A spin coater may run only with its lid shut. A flat coded magnet on the lid tells a sensor under the deck. We need the piece that holds this magnet to the lid, 150 a year.

Datum: the lid's centre, and the plane of its underside, which closes to 1 above the deck. The magnet is 34 × 10 × 6 with corners of 3, and has two countersunk M3 holes, 22 apart. Its middle must lie 140 out, long side tangential, its face in the datum plane. The lid's ring is 260 across. It has a flat 128 from the centre, from 14.5 to 34 high and 45 wide, with two M4 threads at ±10, 24.5 high. Expect knocks by hand and splashes of solvent. The holder must not disturb the magnet's field.

Acetal is non-magnetic, tough enough for knocks and mills cleanly, so the block is milled from it.

The body is 14 thick, 42 wide and 34 high, centred 140 out. Its inner face is then at 133, 3 clear of the round ring. A neck, 5 long and 32 wide, bridges from there to the flat at 128. It spans 15 to 34 in height, which leaves 0.5 in the ring's seat.

The pocket in the underside is 34.2 × 10.2 and 6 deep, so the magnet lies flush and nothing stands down toward the deck. Walls of 1.9 and 3.9 surround it. Two M3 holes go 13 further up for the magnet's screws.

Two 4.5 holes at 24.5 height lead through body and neck to the ring's threads. Counterbores, 8 across and 4.5 deep, sink the heads. The upright edges are rounded by 1.5 for the hand.

The model, in CadQuery:

```python
"""Magnet block. The origin lies 140 out from the lid's centre, in the plane of the lid's underside; x runs outward, z up."""

import cadquery as cq

CLEAR = {3: 3.4, 4: 4.5, 5: 5.5}
COUNTERBORE, COUNTERBORE_DEPTH = {3: 6, 4: 8, 5: 9.5}, {3: 3.2, 4: 4.5, 5: 5}

DECK_Z = 430
PLAY = 0.2  # of the magnet in its pocket
SENSOR_SCREWS = [(0, -11), (0, 11)]
LID_Z = DECK_Z + 1
MAGNET_FLAT, MAGNET_NECK_Z, MAGNET_TOP, MAGNET_IN, MAGNET_OUT, MAGNET_W = 128, 446, 465, 133, 147, 42
ACTUATOR_W, ACTUATOR_L, ACTUATOR_H, ACTUATOR_R = 10, 34, 6, 3  # the coded magnet, flush in the block's underside and plumb over the sensor
ACTUATOR_HOLE_L = 13
MAGNET_NECK_W, MAGNET_EDGE_R, MAGNET_SCREWS = 32, 1.5, [(side * 10, (MAGNET_NECK_Z + MAGNET_TOP) / 2) for side in (-1, 1)]

half, top = (MAGNET_OUT - MAGNET_IN) / 2, MAGNET_TOP - LID_Z
neck = MAGNET_IN - MAGNET_FLAT

body = (
    cq.Workplane("XY")
    .rect(2 * half, MAGNET_W)
    .extrude(top)
    .edges("|Z")
    .fillet(MAGNET_EDGE_R)
)
neck_block = (
    cq.Workplane("XY", origin=(-half - neck / 2, 0, MAGNET_NECK_Z - LID_Z))
    .rect(neck, MAGNET_NECK_W)
    .extrude(MAGNET_TOP - MAGNET_NECK_Z)
)
body = body.union(neck_block)

body = (
    body.copyWorkplane(cq.Workplane("YZ", origin=(half, 0, 0)))
    .pushPoints([(y, z - LID_Z) for y, z in MAGNET_SCREWS])
    .cboreHole(CLEAR[4], COUNTERBORE[4], COUNTERBORE_DEPTH[4])
)

# magnet's pocket
pocket = (
    cq.Workplane("XY")
    .rect(ACTUATOR_W + PLAY, ACTUATOR_L + PLAY)
    .extrude(ACTUATOR_H)
    .edges("|Z")
    .fillet(ACTUATOR_R)
)
sensor_holes = (
    cq.Workplane("XY", origin=(0, 0, ACTUATOR_H))
    .pushPoints(SENSOR_SCREWS)
    .circle(3 / 2)
    .extrude(ACTUATOR_HOLE_L)
)

result = body.cut(pocket).cut(sensor_holes)
```
